The cabinet of a soldering oven needs a front that closes round its base plate and frames two service doors. Heights are from the underside of the base plate.

- The base plate is 1092 mm wide and 6 thick, with front corners of 23 mm radius. The front wraps round its edge.
- The side walls are flat, 2 mm thick, with outer faces 1096 mm apart. They begin 45 mm behind the front face and must join it flush.
- Two doors, each 445.5 x 554 mm, sit side by side in one opening, with 3 mm of gap all round and between them. Their lower edges lie at 68.
- Each door weighs 3.2 kg and hangs beside the opening on two hinges 380 mm apart.
- The hood's skirt hangs 13 mm in front, from height 675 upward, and must hide the top edge.
- One per machine, 30 a year. Indoors.

Front and both rounded corners are one piece of 2 mm DC01 sheet, cut by laser and rolled at the corners. At 30 a year that needs no press tool. The sheet is as thick as the side walls, so the joints come out flush.

The outside radius is 25 mm, which puts the inside at 23 mm, on the base plate's corner. Each return runs 45 mm back. Its last 20 mm are flat, so the welded seam lies on flat sheet, where it is easier to align and dress than on the curve.

Two doors and three gaps add up to an opening of 900 x 560 mm, with its sill at 65. That leaves 98 mm of wall at each side, enough for the hinges beside the curve. A door's weight pulls on a hinge with only 31 N x 224 / 380 = 18 N.

The wall is 702 mm high and so reaches 27 mm up behind the hood's skirt. It is welded to the base plate and side walls, and coated with them.

The part in FreeCAD (millimetres):

```python
"""Front wall. x runs along it, y up from the floor, which lies 128 below the base plate's underside, and z outward from its face."""

import math

import FreeCAD as App
import Part
from FreeCAD import Vector

SIDES = (-1, 1)
WIDTH = 1096
CORNER_R = 25
WALL = 2
UNDERSIDE, WALL_TOP, WALL_RETURN = 128, 830, 45
RECESS_W = 900
SILL = 193
TALL_RECESS = 560  # height of the opening


def channel(radius):
    """Outer or inner line of the wall's section, a U whose legs run rearward."""
    cx, cz = WIDTH / 2 - CORNER_R, -CORNER_R
    diagonal = radius * math.sqrt(0.5)

    def point(x, z):
        return Vector(x, UNDERSIDE, z)

    left, right = (
        Part.Arc(
            point(side * (cx + radius), cz),
            point(side * (cx + diagonal), cz + diagonal),
            point(side * cx, cz + radius),
        ).toShape()
        for side in SIDES
    )
    return [
        Part.makeLine(point(-cx - radius, -WALL_RETURN), point(-cx - radius, cz)),
        left,
        Part.makeLine(point(-cx, cz + radius), point(cx, cz + radius)),
        right,
        Part.makeLine(point(cx + radius, cz), point(cx + radius, -WALL_RETURN)),
    ]


def end_wall(recess_h):
    """The wall with its two rolled corners and its opening; heights are from the floor."""
    half = WIDTH / 2
    left_end, right_end = (
        Part.makeLine(
            Vector(side * half, UNDERSIDE, -WALL_RETURN),
            Vector(side * (half - WALL), UNDERSIDE, -WALL_RETURN),
        )
        for side in SIDES
    )
    outer = channel(CORNER_R)
    inner = channel(CORNER_R - WALL)
    section = Part.Wire(outer + [right_end] + inner[::-1] + [left_end])
    sheet = Part.Face(section).extrude(Vector(0, WALL_TOP - UNDERSIDE, 0))
    opening = Part.makeBox(RECESS_W, recess_h, WALL, Vector(-RECESS_W / 2, SILL, -WALL))
    return sheet.cut(opening)


result = end_wall(TALL_RECESS)
Part.show(result)
```
